- 6,000 a year, two per box: the short wall of a black desktop case, which also carries a hinged lid half.
- Datum: middle of the wall, level with the floor's underside. Floor top at height 3, rim at 45.
- It stands between long walls 100 apart. Their outer faces are at ±53, with open notches 10.3 wide at heights 14 and 34, and an M3 x 10 screw from outside at 24.
- The floor has the same notches at ±10, and a screw from below at 0.
- An inner plate, 2.7 to 3.3 thick, meets it at 31.5 with tabs 6 wide at heights 15 and 33, and a nut for an M3 screw at 24.
- Two hinges, 14 long, at ±32. Their 2.6 knuckles touch the outer face at rim height. Each has two 2 x 8 tapping screws, 8 apart and 5 below the rim.
- Light lid loads, indoors.

Three edges need the same joint, so I repeat one pattern: two tabs 10 wide with a T-slot between them that holds an M3 nut. The tabs pass through the neighbours and end flush with their outer faces.

The inner plate gets two closed slots, 3.4 x 6.3, and a 3.2 screw hole. The slots are 3.4 wide because a closed slot must take the thickest sheet. The upper one ends at height 36, which leaves about 3.4 mm of acrylic to the nearest hinge pilot.

The wall is laser-cut from 3 mm black acrylic. The four hinge pilots are drilled afterwards at 1.6, because a laser cut tapers and these screws need an even bite over only 3 mm. The screws pass through, and their points stand about 4.5 into the case.

At each hinge the rim is cut down by 1 over a length of 15.5, so that it doesn't rub on the turning knuckle.

The part in OpenSCAD (millimetres):

```openscad
// End wall, drawn lying flat: X along the wall, Y up from the floor's underside, Z through the sheet.

$fn = 96;

sheet = 3;  // extruded acrylic to ISO 7823-2
sheet_tolerance = 0.3;
width = 106;
tray_height = 45;
inner_width = width - 2 * sheet;
wall_mid = (sheet + tray_height) / 2;
plate_x = 30;  // the inner plate's face nearer the wall's middle
tab = 10;
tab_pitch = 20;
play = 0.3;  // of a tab in its notch
slot = sheet + sheet_tolerance + 0.1;  // a closed slot takes the thickest sheet
plate_tab = 6;  // short tabs, clear of the hinge screws
plate_tab_pitch = 18;
channel = 3.2;
channel_depth = 11.5;
pocket = 5.7;
pocket_depth = 2.6;
nut_seat = 6;
hinge_pitch = 64;
hinge_hole_pitch = 8;  // the screws grip the whole sheet, and their points stand into the case
hinge_hole_drop = 5;
hinge_pilot = 1.6;
relief = 15.5;
relief_depth = 1;
hinge_xs = [-hinge_pitch / 2, hinge_pitch / 2];
hinge_hole_xs = [for (x = hinge_xs, side = [-1, 1]) x + side * hinge_hole_pitch / 2];

module tabs() {
    for (side = [-1, 1])
        translate([side * tab_pitch / 2 - tab / 2, 0])
            square([tab, sheet]);
}

module t_slot() {
    translate([-channel / 2, 0])
        square([channel, channel_depth]);
    translate([-pocket / 2, nut_seat])
        square([pocket, pocket_depth]);
}

// Two closed slots along Y with a screw hole between them, for a piece that meets a panel away from its edge.
module slots() {
    circle(d = channel);
    for (side = [-1, 1])
        translate([0, side * plate_tab_pitch / 2])
            square([slot, plate_tab + play], center = true);
}

// A joint's place on a panel; inward is 0 for +Y, 90 for -X, 180 for -Y and 270 for +X.
module edge(x, y, inward) {
    translate([x, y])
        rotate(inward)
            children();
}

module joints() {
    edge(0, 0, 0) children();
    edge(width / 2, wall_mid, 90) children();
    edge(-width / 2, wall_mid, 270) children();
}

linear_extrude(height = sheet)
    difference() {
        union() {
            translate([0, wall_mid])
                square([inner_width, tray_height - sheet], center = true);
            joints() tabs();
        }
        joints() t_slot();
        translate([plate_x + sheet / 2, wall_mid])  // for the inner plate
            slots();
        for (x = hinge_xs)
            translate([x, tray_height])
                square([relief, 2 * relief_depth], center = true);
        for (x = hinge_hole_xs)
            translate([x, tray_height - hinge_hole_drop])
                circle(d = hinge_pilot);
    }
```
